This piece joins a mixer's tray to its universal joint and drive, and ends the tilt on a stop. Datum: the joint's centre, z up, tray level.

- Tray: underside at z 25.5; four M4 × 10 screws through 2.5 mm sheet, on a 58 mm circle at 45°. No liquid may pass the threads.
- A rubber membrane, 1.5 mm thick with 9.2 mm holes at the screws, lies under the tray and is squeezed by 0.3 mm round each.
- Joint fork: back at z 17, 14 mm in x, 30 mm in y, M4 threads at y ±5; it must not twist.
- Ball studs: M5 × 8, seats at z 14, at (0,25) and (−25,0); 375 N.
- Stop plate: top at z −17, 75 mm across; landing at 21° in any direction, 480 N.
- Must pass an 80 mm hole.
- 2,000 a year.

Seats at four heights and a round skirt in one stiff piece call for a die casting. I use A380, with a 3 mm roof and drafted walls, and drill and tap only the holes.

The outside is 76 mm across, 2 mm clear all round in the 80 mm hole. For a rim of 38 mm radius to land at 21° it must lie (17 − 38 sin 21°) / cos 21° = 3.6 mm below the joint's centre. Being round, it lands at the same tilt in every direction.

Four 9 mm bosses rise 1.5 mm through the membrane, so the tray seats on metal. A land 0.3 mm high round each squeezes the rubber. Their threads are blind, 9 mm deep, and keep liquid out.

The fork lies in a channel 3 mm deep with about 0.1 mm of play, which takes the twist off its two screws. A recess 2.6 mm deep in the top sinks their heads, so the membrane lies flat.

CAD program (CadQuery, mm):

```python
"""Carrier."""

from math import cos, radians, sin, tan
import cadquery as cq

M4_CLEAR = 4.5
TAP_DRILL = {3: 2.5, 4: 3.3, 5: 4.2}
STOP_TILT = 21
TRAY_Z = 25.5
TRAY_PCD = 58
TRAY_BOSS = 9
BELLOWS_WALL = 1.5
SQUEEZE = 0.3
YOKE_W = 30
YOKE_T = 14
YOKE_BACK = 17
YOKE_HOLES = 10
CARRIER_R, CARRIER_TOP, CARRIER_T, CARRIER_SINK, TRAY_THREAD, BALL_R, BALL_STUD = 38, TRAY_Z - BELLOWS_WALL, 3, 2.6, 9, 25, 14
SKIRT = (YOKE_BACK - CARRIER_R * sin(radians(STOP_TILT))) / cos(radians(STOP_TILT))  # its rim lands on the stop disc
BALLS = {"pitch": (0, BALL_R, 0), "roll": (-BALL_R, 0, 0)}


def boss(d, height, draft=1.5):
    """A drafted boss or core pin that is d across at its tip; a negative height hangs down."""
    root = d / 2 + abs(height) * tan(radians(draft))
    return cq.Solid.makeCone(root, d / 2, abs(height), dir=cq.Vector(0, 0, 1 if height > 0 else -1))


def four(pcd):
    return [(pcd / 2 * cos(radians(45 + 90 * k)), pcd / 2 * sin(radians(45 + 90 * k)), 0) for k in range(4)]


def ring(*profile):
    """A body of revolution about z from (r, z) corners."""
    return cq.Workplane("XZ").polyline(profile).close().revolve(360, (0, 0, 0), (0, 1, 0))


def level(z):
    return cq.Workplane("XY", origin=(0, 0, z))


tapped = True
balls = list(BALLS.values())

under = CARRIER_TOP - CARRIER_T
yoke_pad = cq.Sketch().rect(YOKE_T + 6, YOKE_W - 6).vertices().fillet(2.5)
room = (
    ring((0, under), (CARRIER_R - 3.6, under), (CARRIER_R - 2.4, -SKIRT), (0, -SKIRT))
    .cut(level(under).placeSketch(yoke_pad).extrude(BALL_STUD - under, taper=4))
    .cut(level(under).pushPoints(balls).circle(5.5).extrude(BALL_STUD - under, taper=4))
    .cut(
        level(under)
        .polarArray(TRAY_PCD / 2 + 4, 45, 360, 4)
        .slot2D(8 + 9, 9)
        .extrude(-TRAY_THREAD - 1.5, taper=3)
    )
    .faces(">Z")
    .edges()
    .fillet(0.8)
)
# a channel keys the yoke
channel_w = (YOKE_T + 0.3) / 2
channel_top = channel_w - (YOKE_BACK - BALL_STUD) / tan(radians(88))
room = room.union(
    cq.Workplane("XZ")
    .polyline([
        (-channel_w, BALL_STUD),
        (channel_w, BALL_STUD),
        (channel_top, YOKE_BACK),
        (-channel_top, YOKE_BACK),
    ])
    .close()
    .extrude(YOKE_W / 2, both=True)
)

carrier = (
    ring((0, -SKIRT), (CARRIER_R, -SKIRT), (CARRIER_R - 0.7, CARRIER_TOP), (0, CARRIER_TOP))
    .edges(">Z")
    .fillet(1.5)
    .cut(room)
)
# the tray seats on four bosses, and a land round each squeezes the bellows' top
seats = level(CARRIER_TOP).pushPoints(four(TRAY_PCD))
carrier = (
    carrier.union(seats.eachpoint(boss(TRAY_BOSS + 3.6, SQUEEZE, 30), True))
    .union(seats.eachpoint(boss(TRAY_BOSS, BELLOWS_WALL, 3), True))
    .cut(level(CARRIER_TOP).slot2D(YOKE_HOLES + 9, 9, 90).extrude(-CARRIER_SINK, taper=5))
)
# cored for the drill
carrier = carrier.cut(
    level(TRAY_Z).pushPoints(four(TRAY_PCD) + balls).eachpoint(boss(2.5, -TRAY_THREAD, 1.5), True)
)
if tapped:
    carrier = (
        carrier.copyWorkplane(level(TRAY_Z))
        .pushPoints([(0, -YOKE_HOLES / 2), (0, YOKE_HOLES / 2)])
        .hole(M4_CLEAR)
        .pushPoints(balls)
        .hole(5)
        .pushPoints(four(TRAY_PCD))
        .hole(4, TRAY_THREAD)
        .pushPoints(four(TRAY_PCD))
        .hole(TAP_DRILL[4], TRAY_THREAD + 3)
    )

result = carrier
```
